Join a 5.5 kg rover's frame rails above its front axle, and carry what mounts there. Datum: mid-width, axle line (y rearward), rail mid-height.

- Rails: start at y -70; channels 14 high, webs 76 apart, flange tips 61 apart; 3.2 holes at y -62, -32 and 42.
- Servo: output down at x 8, y -44; case x -22.3 to 18.1, 20 wide; 2.5 thick ears, tops at z 3, holes at x -26.9 and 22.7, 10 apart.
- Converter, 30 square, at x -7, y -11, its underside at z 16.
- Shock frame: feet at z 10, holes at x ±24, y 10.5 and 27.5.
- Bumper: two tongues 18 x 6.4, 10.8 long, at x ±18, z 0; upright 2.3 holes for its screws at x ±13.5 and ±22.5, y -64.5.
- Lateral rod: ball 7 wide at x 35.7, y -16.5, z -15, its screw along y.

Loads: 2 N m from the servo, 190 N along the rod, a 4.6 J blow on the bumper. Five a year.

Mountings at several heights must become one stiff piece, five times a year. Sintered PA12 does that without a tool, and screws form their own threads in it.

Two bars 13.6 mm high lie in the 14 mm channels, so the rails are held upright as well as apart. A 7 mm deck joins them, with its top at z 10 for the shock frame.

The servo drops through a window in the deck onto two shelves, 7 mm thick and 41 mm apart. It is screwed from above, so its lead never has to be threaded through a wall.

At the front an 11 mm deep beam has two sockets, 18.4 x 6.8, which give the bumper's tongues 0.2 mm all round. The beam's front face takes a head-on blow, the tongues take a push up or down, and the screws keep them in.

The lateral rod's fork hangs below the deck. Its cheeks stand back 1.5 mm from the slanting rod, and a small cone on each reaches in to the ball, leaving 7.3 mm.

CAD program (build123d, mm):

```python
"""Front crossmember. x and y are the brief's; z is counted from 135 mm below the rails' mid-height."""

from collections import namedtuple
from build123d import *

WHEELBASE = 360
TYRE_D = 135
PITCH, PITCH_ABOUT = 3, (0, 180, 110)  # nose down under the payload
PILOT, CLEAR, SINK = {2.2: 1.7, 2.9: 2.3}, {2.2: 2.5, 2.9: 3.2}, {2.2: 4.8, 2.9: 6.2}
Screw = namedtuple("Screw", "at way d length")
X, Y, Z = Vector(1, 0, 0), Vector(0, 1, 0), Vector(0, 0, 1)
SIDES = (1, -1)
Gear = namedtuple("Gear", "module teeth shift backlash")
PORTAL_PINION, PORTAL_GEAR = Gear(0.8, 9, 0.35, 0.02), Gear(0.8, 23, -0.35, 0.08)


def centres(a, b):
    return a.module * (a.teeth + b.teeth) / 2


DROP = centres(PORTAL_PINION, PORTAL_GEAR)
AXLE_Z = TYRE_D / 2 + DROP
LATERAL_ROD = (93, 5)
EYE_W = 7
LUG_R = 4
LUG_NEAR = 3
LUG_FAR = 6.5
LUG_GAP = EYE_W + 0.3
AXLE_LATERAL = (-56, -7, 17.5)
LATERAL_Y, LATERAL_Z, LATERAL_BOSS = -16.5, 120, 1.5  # the lateral rod is about as long and as steep as the link from the servo to the wheels: straight ahead, bump steer stays under 1.5 degrees
RAIL_X = 39.5
RAIL_T = 1.5
RAIL_H = 18
FLANGE_T = 2
FRONT_Z, MIDDLE_Z, REAR_Z = 135, 109, 118
RAIL_RUNS = ((-70, 52, FRONT_Z), (100, 256, MIDDLE_Z), (290, 452, REAR_Z))  # the level lengths
WEB_X, CHANNEL_HALF, CHANNEL_X, DECK_UP = RAIL_X - RAIL_T, 7.3, 30, 10
HOOP_Y = {"front": 19, "rear": 344}
SERVO_AT = (8, -44, 138)
SERVO_CASE, SERVO_EARS, SERVO_HALF, SERVO_EAR_T, SERVO_PLAY = (-30.3, 10.1), (-37.35, 17.15), 10, 2.5, 0.3  # standard servo, measured from its output
SERVO_SHELF = 7
TENON_X, TENON_T, TENON_PLAY, BEAM_BACK, BEAM_TOP = (9, 27), 6.4, 0.2, -59, 143.7  # the bumper's tenons go through the front beam
FENDER_T = 2.2
CONVERTER_AT = (-7, -11, 151)
FENDER_SCREWS = {s: [Screw((s * (RAIL_X + FENDER_T), y, FRONT_Z), -s * X, 2.9, 9.5) for y in (-32, 42)] for s in SIDES}
RAIL_SCREWS = {s: [Screw((s * RAIL_X, y, z), -s * X, 2.9, 9.5) for y, z in ((-62, FRONT_Z), (HOOP_Y["rear"] + 6, REAR_Z))] for s in SIDES}
HOOP_SCREWS = [Screw((s * 24, t * 8.5, DECK_UP + 3), -Z, 2.9, 9.5) for s in SIDES for t in SIDES]
SERVO_SCREWS = [Screw((SERVO_AT[0] + x, SERVO_AT[1] + t * 5, SERVO_AT[2]), -Z, 2.9, 9.5) for x in (-34.85, 14.65) for t in SIDES]  # standard servo: 49.5 x 10
BUMPER_SCREWS = [Screw((s * x, -64.5, BEAM_TOP), -Z, 2.9, 16) for s in SIDES for x in (TENON_X[0] + 4.5, TENON_X[1] - 4.5)]


def point(frame, at):
    return (frame * Pos(*at)).position


def heading(frame, way):
    return point(frame, way) - frame.position


def along(at, way, across=None):
    """A place whose z axis runs along way, and whose x axis along across."""
    return Location(Plane(origin=at, x_dir=across, z_dir=way))


def root(error, low, high):
    """Where error() passes through nought."""
    for _ in range(40):
        middle = (low + high) / 2
        low, high = (middle, high) if error(low) * error(middle) > 0 else (low, middle)
    return middle


CHASSIS = Pos(*PITCH_ABOUT) * Rot(PITCH, 0, 0) * Pos(*PITCH_ABOUT).inverse()
AXLES = {"front": Pos(0, 0, AXLE_Z), "rear": Pos(0, WHEELBASE, AXLE_Z) * Rot(0, 0, 180)}
HOOPS = {"front": Pos(0, HOOP_Y["front"], FRONT_Z), "rear": Pos(0, HOOP_Y["rear"], REAR_Z)}
FRAME_LATERAL = (round(root(lambda x: (point(CHASSIS, (x, LATERAL_Y, LATERAL_Z)) - point(AXLES["front"], AXLE_LATERAL)).length - LATERAL_ROD[0], 0, 40), 1), LATERAL_Y, LATERAL_Z)


def ball_screw(ball, way, near=LUG_NEAR, length=16):
    """The screw through a link's ball: its head bears on the near lug."""
    return Screw(tuple(Vector(ball) - way * (LUG_GAP / 2 + near)), way, 2.9, length)


AXLE_LATERAL_BOLT, FRAME_LATERAL_BOLT = (ball_screw(ball, Y, LUG_NEAR + LATERAL_BOSS, 19) for ball in (AXLE_LATERAL, FRAME_LATERAL))
ADD = Mode.ADD
CUT = Mode.SUBTRACT
ON_FLOOR = (Align.CENTER, Align.CENTER, Align.MIN)


def shape(corners, r=0):
    """A sketch through corners, rounded by r; a third number rounds that corner by itself."""
    turning = sum(a[0] * b[1] - a[1] * b[0] for a, b in zip(corners, [*corners[1:], corners[0]]))
    with BuildSketch() as sketch:
        Polygon(*[c[:2] for c in (corners if turning > 0 else corners[::-1])], align=None)
        for c in corners:
            if radius := (c[2] if len(c) > 2 else r):
                fillet(sketch.vertices().sort_by_distance((c[0], c[1], 0))[0], radius)
    return sketch.sketch


def oblong(us, vs, r=0):
    return shape([(us[0], vs[0]), (us[1], vs[0]), (us[1], vs[1]), (us[0], vs[1])], r)


def prism(sketch, axis, start, end, mode=ADD):
    """Extrudes a sketch along an axis. Its coordinates are (y, z), (x, z) or (x, y)."""
    low, high = sorted((start, end))
    plane = {"x": Plane.YZ.offset(low), "y": Plane.XZ.offset(-high), "z": Plane.XY.offset(low)}[axis]
    extrude([plane * face for face in sketch.faces()], high - low, dir=plane.z_dir, mode=mode)


def block(xs, ys, zs, mode=ADD, r=0):
    prism(oblong(xs, ys, r), "z", *zs, mode)


def lateral_fork(sketch, ball):
    """The cheeks stand back from the slanting rod, and a cone on each meets its ball."""
    for s, thick in ((-1, LUG_NEAR), (1, LUG_FAR)):
        face = ball[1] + s * (LUG_GAP / 2 + LATERAL_BOSS)
        prism(sketch, "y", face, face + s * thick)
        spin([(0, 0), (2.6, 0), (3.8, LATERAL_BOSS), (0, LATERAL_BOSS)], along(Vector(ball) + Y * s * LUG_GAP / 2, Y * s))


def peg(d, at, way, length, mode=ADD):
    with Locations(along(at, way)):
        Cylinder(d / 2, length, align=ON_FLOOR, mode=mode)


def pilots(screws):
    for s in screws:
        peg(PILOT[s.d], s.at, s.way, s.length + 1, CUT)


def clearances(screws, grip=None, sink=0):
    for s in screws:
        peg(CLEAR[s.d], s.at, s.way, grip or s.length, CUT)
        if sink:
            peg(SINK[s.d], s.at, -s.way, sink, CUT)


def both(screws):
    return [*screws[1], *screws[-1]]


def spin(corners, place=Location(), mode=ADD):
    """Revolves corners (r, z) about the z axis of place."""
    revolve(place * (Plane.XZ * shape(corners)), Axis(place.position, heading(place, Z)), mode=mode)


def channel_fillers(ys, z, inner=CHANNEL_X):
    """The two bars of a crossmember that lie in the rails' channels."""
    half = RAIL_H / 2 - FLANGE_T - 0.2
    for s in SIDES:
        prism(shape([(s * inner, z - half), (s * WEB_X, z - half, 1.8), (s * WEB_X, z + half, 1.8), (s * inner, z + half)]), "y", *ys)


def moved(screws, frame):
    return [s._replace(at=point(frame, s.at), way=heading(frame, s.way)) for s in screws]


def tenon(side, play=0):
    return oblong((side * (TENON_X[0] - play), side * (TENON_X[1] + play)), (FRONT_Z - TENON_T / 2 - play, FRONT_Z + TENON_T / 2 + play), 1.5)


front, (sx, sy, sz), (x, y, z), top = RAIL_RUNS[0][0], SERVO_AT, FRAME_LATERAL, FRONT_Z + DECK_UP
with BuildPart() as member:
    channel_fillers((front, 47), FRONT_Z)
    block((-CHANNEL_X, CHANNEL_X), (front, BEAM_BACK), (FRONT_Z - CHANNEL_HALF, BEAM_TOP))  # bumper beam
    block((-CHANNEL_X - 0.3, CHANNEL_X + 0.3), (BEAM_BACK, 34), (sz, top))
    shelf, window = sz - SERVO_EAR_T, [sy + s * (SERVO_HALF + SERVO_PLAY) for s in SIDES]
    for s, end in zip(SIDES, SERVO_CASE[::-1]):
        block((sx + end + s * SERVO_PLAY, s * CHANNEL_X), (BEAM_BACK, sy + SERVO_HALF + 5), (shelf - SERVO_SHELF, sz))
    block((-CHANNEL_X - 0.3, sx + SERVO_EARS[1] + 2 * SERVO_PLAY), window, (shelf, top), CUT)
    block((-17, 17), (8, 28), (sz, top), CUT, r=3)
    cx, cy, cz = CONVERTER_AT
    block((cx - 15, cx + 15), (cy - 15, cy + 15), (top, cz), r=2)
    block((cx - 12, cx + 12), (cy - 12, cy + 12), (sz, cz - 2.5), CUT, r=2)
    under = FRONT_Z - RAIL_H / 2 - 0.3
    lateral_fork(shape([(x - 17, sz), (CHANNEL_X + 0.3, sz), (CHANNEL_X + 0.3, under), (x + LUG_R, under), (x + LUG_R, z - LUG_R, 3.5), (x - LUG_R, z - LUG_R, 3.5), (x - 11, z + LUG_R)]), FRAME_LATERAL)
    for s in SIDES:
        prism(tenon(s, TENON_PLAY), "y", front, BEAM_BACK, CUT)
    pilots([*SERVO_SCREWS, *both(FENDER_SCREWS), *both(RAIL_SCREWS), *moved(HOOP_SCREWS, HOOPS["front"]), FRAME_LATERAL_BOLT])
    clearances([FRAME_LATERAL_BOLT], 6)
    clearances(BUMPER_SCREWS)

result = member.part
```
